- Holds a compact air cylinder to the side wall of a clean-room machine.
- Datum: the cylinder's axis and the front face of its cover.
- Cylinder: 45 mm square, reaching 53 behind the datum. M5 cap screws fit on two diagonal corners of a 34 square, low on the wall's side and high on the other; 4 N m.
- A 16 mm rod comes out on the axis. Its nut is 6.5 ahead with the rod in.
- Machine wall: parallel to the axis, 26 to one side. Two M4 screws come through it, 17.5 below the axis, at 11.5 and 36.5 behind the datum, and reach at most 3.3 past its face. This part must hold them at 2.8 N m; no nut can be reached behind it.
- Room below the axis: 28.
- Load: 402 N along the axis in work, 804 N at a stall.
- Make 1,000 a year.

The force acts on the axis, 25.3 mm from the middle of the side plate. A plain 1.52 mm angle joined over 35 mm would see 402 × 25.3 / (35 × 1.52² / 6) = about 750 MPa, far above the yield of 304. The bracket therefore has three walls. Front plate and cheek both fold up from a floor under the cylinder, and the open corner between them is left for a weld.

Stainless 304 needs no paint that could shed. At this volume the blank is punched on a turret and folded, without a special press tool.

The cheek stands 2 mm off the cylinder. Two collars, drawn 1.5 mm inward, give the M4 screws 3 mm of thread and still clear the cylinder by 0.5 mm. The floor narrows and the cheek drops toward the rear. The plate has a 19 mm hole for the rod and two 5.5 mm screw holes.

The part in build123d (millimetres):

```python
"""Body bracket."""

from build123d import *

AXIS_HEIGHT = 26
BODY = 45
CORNER_CUT = 3
HOLE_SQUARE = 34
HOLE = 5.5
BODY_SHEET, BODY_BEAD = 1.52, 2  # nearest stock sheet, bent at one thickness
CHEEK_GAP, CHEEK_LENGTH, CHEEK_FRONT, CHEEK_REAR, CHEEK_FLAT = 2, 45, 35, 14, 11
CHEEK_THREAD, CHEEK_HOLE_FIRST, CHEEK_HOLE_PITCH, CHEEK_HOLE_HEIGHT = 4, 7, 25, 8.5  # M4, for the machine's screws at 2.8 N m
COLLAR_HEIGHT = 1.5  # drawn toward the tube, for 3 mm of thread; the screws reach in 3.3 at most
PLATE_CUT = 6
PLATE_HOLE, FLOOR_REAR, FLOOR_FAR = 19, 16, 11  # the floor braces the plate against the cheek, under the tube
BRACKET_SCREWS = [(-HOLE_SQUARE / 2, -HOLE_SQUARE / 2), (HOLE_SQUARE / 2, HOLE_SQUARE / 2)]
BELOW = (Align.CENTER, Align.CENTER, Align.MAX)


def rounded_outline(corners):
    """A face from corners (x, y) or (x, y, radius)."""
    with BuildSketch(mode=Mode.PRIVATE) as sketch:
        Polygon(*[c[:2] for c in corners], align=None)
        for radius in sorted({c[2] for c in corners if len(c) > 2}):
            spots = [Vector(c[:2]) for c in corners if c[2:] == (radius,)]
            fillet([v for v in sketch.vertices() if any((Vector(v) - s).length < 1e-6 for s in spots)], radius)
    return sketch.sketch


def bend_section(centre, way, thickness):
    """A quarter ring of inner radius one thickness, in the quadrant whose signs way gives."""
    with BuildSketch(mode=Mode.PRIVATE) as sketch:
        with Locations(centre):
            Circle(2 * thickness)
            Circle(thickness, mode=Mode.SUBTRACT)
            Rectangle(3 * thickness, 3 * thickness, align=[Align.MIN if s > 0 else Align.MAX for s in way], mode=Mode.INTERSECT)
    return sketch.sketch


CHEEK_INSIDE = -BODY / 2 - CHEEK_GAP
CHEEK_OUTSIDE, CHEEK_BEND = CHEEK_INSIDE - BODY_SHEET, CHEEK_INSIDE + BODY_SHEET
CHEEK_END, CHEEK_EDGE = BODY_SHEET - CHEEK_LENGTH, BODY_SHEET - BODY_BEAD
CHEEK_TOP, WALL_FOOT = CHEEK_FRONT - AXIS_HEIGHT, 2 * BODY_SHEET - AXIS_HEIGHT
PLATE_EDGE = CHEEK_OUTSIDE + BODY_BEAD
FLOOR_OUTLINE = [(CHEEK_BEND, CHEEK_END), (CHEEK_OUTSIDE + FLOOR_REAR, CHEEK_END), (BODY / 2, BODY_SHEET - FLOOR_FAR), (BODY / 2, -BODY_SHEET),
                 (CHEEK_BEND, -BODY_SHEET)]
PLATE_OUTLINE = [(BODY / 2, WALL_FOOT), (BODY / 2, BODY / 2 - CORNER_CUT), (BODY / 2 - CORNER_CUT, BODY / 2), (PLATE_EDGE + PLATE_CUT, BODY / 2),
                 (PLATE_EDGE, BODY / 2 - PLATE_CUT), (PLATE_EDGE, WALL_FOOT)]
CHEEK_OUTLINE = [(CHEEK_EDGE, WALL_FOOT), (CHEEK_EDGE, CHEEK_TOP), (BODY_SHEET - CHEEK_FLAT, CHEEK_TOP), (CHEEK_END, CHEEK_REAR - AXIS_HEIGHT),
                 (CHEEK_END, WALL_FOOT)]
CHEEK_HOLES = [(CHEEK_END + CHEEK_HOLE_FIRST + k * CHEEK_HOLE_PITCH, CHEEK_HOLE_HEIGHT - AXIS_HEIGHT) for k in range(2)]


def side_plane(x):
    """Its own x is the piece's z, its own y the piece's y; it looks toward -x."""
    return Plane(origin=(x, 0, 0), x_dir=(0, 0, 1), z_dir=(-1, 0, 0))


def level_plane(y):
    """Its own x is the piece's x, its own y the piece's z."""
    return Plane.XZ.offset(-y)


with BuildPart() as bracket:
    extrude(level_plane(-AXIS_HEIGHT) * rounded_outline(FLOOR_OUTLINE), BODY_SHEET, dir=(0, 1, 0))
    extrude(side_plane(CHEEK_BEND) * bend_section((-BODY_SHEET, WALL_FOOT), (1, -1), BODY_SHEET), BODY / 2 - CHEEK_BEND, dir=(1, 0, 0))
    extrude(rounded_outline(PLATE_OUTLINE), BODY_SHEET, dir=(0, 0, 1))
    with Locations((0, 0)):
        Hole(PLATE_HOLE / 2)
    with Locations(*BRACKET_SCREWS):
        Hole(HOLE / 2)
    extrude(Plane.XY.offset(CHEEK_END) * bend_section((CHEEK_BEND, WALL_FOOT), (-1, -1), BODY_SHEET), -BODY_SHEET - CHEEK_END, dir=(0, 0, 1))
    extrude(side_plane(CHEEK_INSIDE) * rounded_outline(CHEEK_OUTLINE), BODY_SHEET, dir=(-1, 0, 0))
    with Locations(*[side_plane(CHEEK_INSIDE) * Pos(z, y) for z, y in CHEEK_HOLES]):
        Cylinder((CHEEK_THREAD + BODY_SHEET) / 2, COLLAR_HEIGHT, align=BELOW)
        Hole(CHEEK_THREAD / 2, BODY_SHEET + COLLAR_HEIGHT)

result = bracket.part
```
